Dust, oil mist and knocks must be kept off the encoder at the rear of a servo motor by this cover, which also holds the encoder's cable. From its mouth it has to clear a 52 mm round board at 13 to 15 mm and a connector up to 19, and it lands on a base 63.5 mm square with cut corners, where a round recess, 71 mm across and 0.8 deep, holds a 1 mm rubber gasket under the cover's rim; the M3 threads that hold it lie 6 mm beyond the mouth, 32.5 mm from the axis on the diagonals. An M16 x 1.5 gland, 19 across flats with 8 mm of thread, leaves sideways and may stand up to 70 mm from the axis with its own 21.5 mm height; a label 26 x 36 goes on top, all within a 75 mm square elsewhere, for 2,000 motors a year.

The gland sets the length. Its boss, 20 mm across, is centred 22 mm from the mouth and ends 2 mm short of the rear of a 34 mm cover, which leaves the connector room below the roof.

A380 is die-cast with 2.2 mm walls and 1.7° of draft; the metal takes the M16 thread directly. The wall alone is too thin for that, so the boss rises to 37 mm from the axis and gives the gland its full 8 mm. The gland's top is then at 58.5. One slide in the die forms the boss, another the label's recess.

Long M3 x 40 screws run through cored holes in the corners. Their heads sit in recesses 4.4 deep, so nothing stands out behind, and 4.4 mm of thread reaches the metal beyond the base. The label lies 0.3 mm deep, where a passing rag doesn't lift its edge.

The model, in CadQuery:

```python
"""Encoder cover. z = 0 is its mouth and z runs to the rear; x points to the gland and y up, to the label. Names that end in _X are stations from the motor's mounting face."""

import math
import cadquery as cq

CLEAR = {2.5: 2.7, 3: 3.4, 4: 4.5}
DRAFT_OUT = 2
DRAFT_IN = 3.5
DIAGONALS = (45, 135, 225, 315)
FLANGE = 65
FLANGE_T = 6
STEP_T = 2
SHELL_L = 66
BRACKET_T = 8
CORNER_R = 2.5
SHELL_X = FLANGE_T + STEP_T
BRACKET_X = SHELL_X + SHELL_L
BASE_T = 6
GASKET_GAP = 0.8
COVER, COVER_FLAT, COVER_L, COVER_DRAFT, COVER_EDGE = 62, 44, 34, 1.7, 1.2
COVER_WALL, COVER_LUG_R, COVER_CORE_D = 2.2, 4.5, 4.4
COVER_SCREW_R, RECESS_W, RECESS_DEPTH = 32.5, 7.6, 4.4
GLAND_BOSS_D, GLAND_BOSS_TOP = 20, 37
LABEL_L = 26
LABEL_W = 36
LABEL_R = 1.5
LABEL_X = 104
LABEL_MARGIN, LABEL_SUNK, LABEL_SLOPE = 1.2, 0.3, 30
BASE_X = BRACKET_X + BRACKET_T
GASKET_X = BASE_X + BASE_T - GASKET_GAP
COVER_X = GASKET_X + GASKET_GAP
ENCODER_GLAND_X = 110
GLAND_THREAD = 8


def polar(radius, angle):
    return radius * math.cos(math.radians(angle)), radius * math.sin(math.radians(angle))


def lean(height, angle):
    return height * math.tan(math.radians(angle))


def on_diagonals(radius):
    return [polar(radius, angle) for angle in DIAGONALS]


def octagon_points(across, flat):
    a, f = across / 2, flat / 2
    return [(a, -f), (a, f), (f, a), (-f, a), (-a, f), (-a, -f), (-f, -a), (f, -a)]


def octagon(across, flat, radius):
    """A square with cut corners."""
    points = octagon_points(across, flat)
    return cq.Sketch().polygon(points + points[:1]).vertices().fillet(radius).reset()


def tray(across, lug):
    """The mouth of a cored pocket: a square, less a lug round each cover screw."""
    lug_square = cq.Sketch().rect(FLANGE, FLANGE).vertices().fillet(lug).reset()
    return (
        cq.Sketch()
        .rect(across, across)
        .push(on_diagonals(COVER_SCREW_R + math.sqrt(2) * (FLANGE / 2 - lug)))
        .face(lug_square, mode="s")
        .reset()
        .vertices(">X or <X or >Y or <Y")
        .fillet(1.8)
        .reset()
    )


COVER_SEAT = COVER_L - RECESS_DEPTH
GLAND_BOSS_Z, LABEL_Z = ENCODER_GLAND_X - COVER_X, LABEL_X - COVER_X
LABEL_FACE = cq.Plane(
    origin=(0, COVER / 2 - lean(LABEL_Z, COVER_DRAFT), LABEL_Z),
    xDir=(0, *polar(1, 90 + COVER_DRAFT)),
    normal=(0, *polar(1, COVER_DRAFT)),
)


def cover_room():
    return (
        cq.Workplane("XY")
        .placeSketch(tray(COVER - 2 * COVER_WALL, COVER_LUG_R))
        .extrude(COVER_L - COVER_WALL, taper=COVER_DRAFT)
        .faces(">Z")
        .edges()
        .fillet(0.5)
    )


def cover_screw_cores():
    core = cq.Solid.makeCone(COVER_CORE_D / 2, CLEAR[3] / 2, COVER_SEAT)
    return (
        cq.Workplane("XY")
        .pushPoints(on_diagonals(COVER_SCREW_R))
        .eachpoint(lambda loc: core.moved(loc))
    )


def encoder_cover_casting():
    body = (
        cq.Workplane("XY")
        .placeSketch(octagon(COVER, COVER_FLAT, CORNER_R))
        .extrude(COVER_L, taper=COVER_DRAFT)
        .faces(">Z")
        .edges()
        .fillet(COVER_EDGE)
    )
    boss = (
        cq.Workplane("YZ", origin=(GLAND_BOSS_TOP - GLAND_THREAD, 0, GLAND_BOSS_Z))
        .circle(GLAND_BOSS_D / 2 + lean(GLAND_THREAD, DRAFT_OUT))
        .extrude(GLAND_THREAD, taper=DRAFT_OUT)
    )
    recesses = (
        cq.Workplane("XY", origin=(0, 0, COVER_L))
        .polarArray(COVER_SCREW_R + RECESS_W / 2, DIAGONALS[0], 360, 4)
        .slot2D(2 * RECESS_W, RECESS_W)
        .extrude(-RECESS_DEPTH, taper=DRAFT_IN)
    )
    label = (
        cq.Sketch()
        .rect(LABEL_L + 2 * LABEL_MARGIN, LABEL_W + 2 * LABEL_MARGIN)
        .vertices()
        .fillet(LABEL_R + LABEL_MARGIN)
        .reset()
    )
    label_pocket = (
        cq.Workplane(LABEL_FACE)
        .workplane(offset=LABEL_SUNK)
        .placeSketch(label)
        .extrude(-2 * LABEL_SUNK, taper=LABEL_SLOPE)
    )
    return (
        body.union(boss)
        .cut(cover_room())
        .cut(cover_screw_cores())
        .cut(recesses)
        .cut(label_pocket)
    )


gland_hole = (
    cq.Workplane("YZ", origin=(GLAND_BOSS_TOP, 0, GLAND_BOSS_Z))
    .circle(16 / 2)
    .extrude(-12)
)
cover = encoder_cover_casting().cut(gland_hole)

result = cover
```
